- In a freezing chamber, a hand-held heat extractor needs a parking place on the left wall, where it stays cold between uses.
- The extractor stands upright in a round socket, 34 mm across and 13 mm deep, open at the top. The part carries only its weight and the touch of a gloved hand.
- Datum: the point midway between two 4.5 mm holes in the wall, 24 mm apart on a level line. The wall is 1 mm stainless sheet.
- M4 × 8 screws come through these holes from outside. Foam then covers their heads for good.
- Room: the back wall is 45 mm behind the datum and a shelf is 70 mm below it. A 6 mm probe sticks out 30 mm from the wall, 30 mm above and 23 mm behind the datum.
- Down to −40 °C, with frost, meltwater and 70% ethanol.
- Quantity: 200 a year.

This is a socket on a thin wall, with screws that can't be reached again once the foam is in. I mill it in one piece from aluminium 6061 and anodise it against water and ethanol.

The body is 18 mm high: 13 mm of socket and a 5 mm floor. Round the socket the wall is also 5 mm, which makes it 44 mm wide. The same width runs straight back to the chamber wall, so a face of 44 × 18 mm bears on the 1 mm sheet and spreads the load.

Over a closed floor, meltwater could stand in the socket up to 13 mm deep and freeze the extractor in. So the floor has an 8 mm hole through its middle, which drips onto the shelf. The extractor's foot can cover this hole, so a groove 6 mm wide leads the water down two sides of the socket and under the foot to it. The groove is 2 mm deep and leaves 3 mm of wall and floor.

The socket's centre is 30 mm out. The M4 threads are 8 mm deep, which takes the 7 mm of screw that comes through the sheet. Their drilled holes end 10 mm in, and over 5 mm of metal remains between them and the socket. They are blind, so no water can run from the socket through them into the foam. Meltwater on the wall could still creep behind the bare face to the 4.5 mm holes, so the face gets silicone sealant round both threads before it is screwed on.

CAD program (build123d, mm):

```python
"""Extractor holder."""

from build123d import *

X, Y, Z, O, CUT = Vector(1, 0, 0), Vector(0, 1, 0), Vector(0, 0, 1), (0, 0, 0), Mode.SUBTRACT
PITCH = {3: 0.5, 4: 0.7, 5: 0.8, 6: 1, 8: 1.25, 10: 1.5}
CORE = {3: 2.5, 4: 3.3, 5: 4.2, 6: 5, 8: 6.8, 10: 8.5}


def at(point, way=Z):
    """A place whose z points along way; where way lies level, its x points up."""
    return Plane(origin=point, x_dir=X if abs(way.Z) == 1 else Y if way.Z else Z, z_dir=way).location


CUP_SCREWS = (-12, 12)


def block(xs, ys, zs, r=0, mode=Mode.ADD):
    prism([(xs[0], ys[0]), (xs[1], ys[0]), (xs[1], ys[1]), (xs[0], ys[1])], zs, r=r, mode=mode)


def prism(outline, span, plane=Plane.XY, r=0, mode=Mode.ADD):
    with BuildSketch(plane.offset(span[0])) as s:
        Polygon(*outline, align=None)
        if r:
            fillet(s.vertices(), r)
    extrude(s.sketch, span[1] - span[0], dir=plane.z_dir, mode=mode)


def rods(d, length, points=(O,), way=Z, mode=Mode.ADD):
    with Locations(*[at(p, way) for p in points]):
        Cylinder(d / 2, length, align=(Align.CENTER, Align.CENTER, Align.MIN), mode=mode)


def holes(d, depth, points=(O,), way=Z):
    rods(d, depth, points, way, CUT)


def tapped(d, depth, points=(O,), way=Z):
    """Blind threads, with the drill three pitches deeper."""
    holes(CORE[d], depth + 3 * PITCH[d], points, way)
    holes(d, depth, points, way)


with BuildPart() as p:
    block((0, 30), (-22, 22), (-9, 9))
    rods(44, 18, [(30, 0, -9)])
    holes(34, 13, [(30, 0, 9)], -Z)
    block((27, 33), (-19, 19), (-6, 9), 2.9, CUT)  # leads meltwater past the extractor's foot to the drain
    holes(8, 18, [(30, 0, 9)], -Z)
    tapped(4, 8, [(0, y, 0) for y in CUP_SCREWS], X)

result = p.part
```
